- This bar crosses a robot's hull under the joint between two deck lids, ties the side walls together and supports both lids' edges.
- Datum: the line between one M6 screw in each side wall. The walls are 216 mm apart, and their screws reach 10 mm inward.
- Lids: 6 mm thick, on a 2 mm gasket whose underside is 8 mm above the datum line. The gasket's web is 32 mm wide, from 8 mm before the line to 24 mm behind it.
- Lid holes for M4: one row above the line, one 16 mm behind it, at 0, ±52 and ±79 mm from the middle. The joint lies midway between the rows.
- Load: the front lid carries an arm and can pull or push with about 900 N.
- The joint must keep out water jets.
- 60 a year.

Both lids need their own row of screws and an unbroken face under the gasket, so the top is 32 mm wide. Only half of that needs full depth. The bar is 16 × 16 mm on the line of the wall screws, with a ledge 16 mm wide and 8 mm thick beside it.

Spread over 216 mm, 900 N bends it with 24 Nm. Even without the ledge, and with an M4 hole through the middle, that is about 47 MPa, which 6061 bears easily.

The ledge's 8 mm also suits the screws: an M4 × 16 passes 8 mm of lid and gasket and has 8 mm of thread left. The ten M4 holes go right through, so they are simple to tap. They also open into the hull, and water could follow their threads past the gasket, so the lid screws must go in with a sealing thread locker. The ends have M6 threads 12 mm deep for the 10 mm of screw. It is milled from flat bar, and the ends are tapped in a jig.

CAD program (CadQuery, mm):

```python
"""Seam bar."""

import cadquery as cq

PITCH = {2: 0.4, 2.5: 0.45, 3: 0.5, 4: 0.7, 5: 0.8, 6: 1, 8: 1.5, 10: 1.5, 16: 1.5}  # 8 is Tr 8 x 1.5
HULL_IN = 108
BAR = 16
BAR_MID_Y = 70
SEAM_Y, SEAM_LEDGE = BAR / 2 - BAR_MID_Y, 8  # the decks meet on a bar of double width, and each has its row of screws there
SEAM_SCREWS = [(x, SEAM_Y + row * BAR / 2) for x in (-79, -52, 0, 52, 79) for row in (-1, 1)]


def tapped(body, face, size, depth):
    """Blind tapped hole in the middle of the bar's end, with its core drilled three pitches deeper."""
    return (
        body.faces(face)
        .workplane(origin=(0, 0, 0))
        .cboreHole(round(size - PITCH[size], 1), size, depth, depth + 3 * PITCH[size])
    )


def make_seam_bar():
    ledge = cq.Workplane(origin=(-HULL_IN, BAR / 2, BAR / 2 - SEAM_LEDGE)).box(
        2 * HULL_IN, BAR, SEAM_LEDGE, centered=False
    )
    bar = cq.Workplane().box(2 * HULL_IN, BAR, BAR).union(ledge)
    bar = tapped(bar, ">X", 6, 12)
    bar = tapped(bar, "<X", 6, 12)
    return (
        bar.faces(">Z")
        .workplane(origin=(0, 0, 0))
        .pushPoints([(x, y + BAR_MID_Y) for x, y in SEAM_SCREWS])
        .hole(4)
    )


result = make_seam_bar()
```
